With this key in a pipette's sloping front shell the thumb confirms settings. Places are millimetres left of the middle and up the slope, depths are under the display's plane: the opening in the 1.8 mm thick shell (a dome of 350 mm radius, its top 1.1 mm above the plane at 25 up) is 0.2 mm larger all round than an outline with corners at (8.7, 9), (15, 9.7), (22, 8.3), (18, 4.6) and (9.8, 2.4), rounded by 1.2, 12, 1, 6 and 2 mm, and a wall under the shell has its inner face through (19.3, 3.5), (21.1, 7) and (22.2, 11.3), at the nearest 0.1 mm outside the opening. A dome switch at (14, 6.3) has its stem's top 5.2 mm deep and clicks within 0.3 mm at 2.5 N, below a rubber mat with a 2.6 mm hole, 4.5 to 5 mm deep, that must stay sealed; the key may not fall out, and 20,000 are needed a year.

The key is moulded in ABS in one piece: cap, flange and pusher. The cap follows the opening with 0.2 mm of play and stands 1 mm proud of the shell, so a thumb finds it and can press the full 0.3 mm without meeting the shell.

A 1 mm thick flange lies 0.2 mm under the shell and reaches 0.5 mm past the opening's edge, which keeps the key in. On the outer side it is trimmed to stay 0.2 mm clear of the wall.

The pusher stands right over the switch and ends at its stem, 5.2 mm deep. It tapers from 3 to 2.8 mm, so it stretches the mat's 2.6 mm hole and seals there. The mould parts at the flange, which hides the parting line and the gate under the shell.

The model, in CadQuery:

```python
"""Left key. x runs to the right from the middle, so this key lies at negative x; y runs up the slope, z out from the display's plane."""

import cadquery as cq

WALL = 1.8
PLAY = 0.2
SWITCH_H = 1.2
CLICK = 0.3
PUSHER_D = 3
CROWN_R = 350
CROWN_AT = (0, 25, 1.1)
SIDE_KEY = [(8.7, 9, 1.2), (15, 9.7, 12), (22, 8.3, 1), (18, 4.6, 6), (9.8, 2.4, 2)]  # corners and their radii
KEY_PROUD = 1
KEY_AT = (14, 6.3)
BOARD_W = -6.7
KEY_WELL = [(5.5, -13), (7.9, -11), (11.5, -2.4), (20, 2.9), (21.9, 6.7), (23.4, 12.2)]  # a wall round the keys, sealed by the mat
STEM_W = BOARD_W + SWITCH_H + CLICK


def both_sides(half):
    """A symmetric outline from its right half."""
    return [*half, *[(-x, *rest) for x, *rest in reversed(half) if x]]


def turned(*profile):
    return cq.Workplane("XZ").polyline(profile).close().revolve(360, (0, 0, 0), (0, 1, 0))


def crown(depth):
    """All that lies deeper than this under the domed face."""
    x, y, z = CROWN_AT
    return (
        cq.Workplane()
        .sphere(CROWN_R - depth)
        .rotate((0, 0, 0), (0, 1, 0), 90)
        .translate((x, y, z - CROWN_R))
    )


def key_prism(corners, grow):
    points = [c[:2] for c in corners]
    outline = cq.Sketch().polygon([*points, points[0]])
    for x, y, radius in corners:
        corner = cq.selectors.NearestToPointSelector((x, y, 0))
        outline = outline.reset().vertices(corner).fillet(radius)
    prism = cq.Workplane(obj=outline.reset().wires().val()).toPending()
    if grow:
        prism = prism.offset2D(grow)
    return prism.extrude(10).translate((0, 0, -5))


def side_key_prism(side, grow):
    return key_prism([(side * x, v, radius) for x, v, radius in SIDE_KEY], grow)


def inset_prism(half, inset):
    prism = cq.Workplane(origin=(0, 0, -5)).polyline(both_sides(half)).close()
    if inset:
        prism = prism.offset2D(-inset, "intersection")
    return prism.extrude(10)


def key_cap(prism, depth):
    return (
        prism.intersect(crown(-KEY_PROUD))
        .faces("%SPHERE")
        .edges()
        .fillet(0.8)
        .cut(crown(depth))
    )


def pusher():
    return turned((0, STEM_W), (PUSHER_D / 2 - 0.1, STEM_W), (PUSHER_D / 2, -1), (0, -1))


side = -1

result = (
    side_key_prism(side, 0.7)  # flange
    .cut(side_key_prism(side, -0.9))
    .intersect(inset_prism(KEY_WELL, 1.1))
    .intersect(crown(WALL + PLAY))
    .cut(crown(WALL + PLAY + 1))
    .union(key_cap(side_key_prism(side, 0), WALL + PLAY + 0.2))
    .union(pusher().translate((side * KEY_AT[0], KEY_AT[1], 0)))
)
```
